In our RF matching box each of two vacuum capacitors hangs from a carrier under the top cover. It must stay in place when the cover is lifted off. We need 800 carriers a year.

Measure x from the capacitor's axis and y from the case's front. The capacitor weighs 1.3 kg and is live at up to 9 kV peak; its top is 21.1 mm below the cover's inner face. It hangs on two insulating supports, 60 mm wide, with M4 threads at x ±22, y 166 and 261.

At the front the carrier rests on a bracket's shelf, flat from y 91.3 to 140.5, with M3 screws from below at x ±22.5, y 133. At the rear it rests on a pillar with an M4 thread at (0,285). The cover lies on the carrier, with M4 screws at x ±25, y 100 and 250. The cover's rear flange begins at y 296.2.

A flat bar does this job: 6061-T6 aluminium, 70 x 8 mm, sawn to 200 mm and drilled. Nothing needs bending or milling.

The thickness comes from the threads and the air gap, not from the weight. Even 15 N in the middle of the 152 mm between shelf screws and pillar bends it only 15 × 152³/(48 × 69,000 × 2,987) = 0.005 mm. At 8 mm the M4 holes for the cover have two diameters of thread, and 13.1 mm of air remains above the live capacitor. A thicker bar would take from that gap.

The cover lies directly on the bar, so the five screws into supports and pillar are countersunk. Their 9.4 mm cones are 2.45 mm deep, which leaves over 5 mm under the heads. Four M4 and two M3 holes are tapped right through.

The bar starts at y 92, just behind the bracket's bend, and ends 4.2 mm short of the cover's flange. Its width covers the 60 mm supports.

The part in build123d (millimetres):

```python
"""Carrier."""

from build123d import *

T = 1.9  # all aluminium sheet, and its inside bend radius
CLEAR = {2.5: 2.9, 3: 3.4, 4: 4.5, 5: 5.5, 6: 6.6}
HANGER_X = (-25, 25)
HANGER_Y = (100, 250)
FOOT_X = (-22.5, 22.5)
FOOT_Y = 133
CARRIER_W, CARRIER_T, CARRIER_Y = 70, 8, (92, 292)
PILLAR_Y = 285
CAP_L = 80
SUPPORT = (60, 35, 12)
SUPPORT_X = (-22, 22)
SUPPORT_SINK = 9.4
STRAP_Y = 172
STRAP_T = 1.52
CAP_Y = STRAP_Y + STRAP_T
CAP_END = CAP_Y + CAP_L
SUPPORT_Y = (STRAP_Y - SUPPORT[2] / 2, CAP_END + STRAP_T + SUPPORT[2] / 2)
UP = Rot(0, 0, 0)


def seats(way, xs, ys, zs):
    return [Pos(x, y, z) * way for x in xs for y in ys for z in zs]


def sheet(x0, y0, x1, y1, inset=0, corner=0, t=T):
    with BuildSketch() as outline:
        with Locations(((x0 + x1) / 2, (y0 + y1) / 2)):
            Rectangle(x1 - x0 - 2 * inset, y1 - y0 - 2 * inset)
        if corner:
            fillet(outline.vertices().group_by(Axis.Y)[-1], corner)
    extrude(outline.sketch, t)


with BuildPart() as part:
    sheet(-CARRIER_W / 2, CARRIER_Y[0], CARRIER_W / 2, CARRIER_Y[1], t=CARRIER_T)
    with Locations(*seats(UP, HANGER_X, HANGER_Y, [CARRIER_T])):
        Hole(4 / 2)
    with Locations(*seats(UP, FOOT_X, [FOOT_Y], [CARRIER_T])):
        Hole(3 / 2)
    with Locations(*seats(UP, SUPPORT_X, SUPPORT_Y, [CARRIER_T]), (0, PILLAR_Y, CARRIER_T)):
        CounterSinkHole(CLEAR[4] / 2, SUPPORT_SINK / 2, counter_sink_angle=90)

result = part.part
```
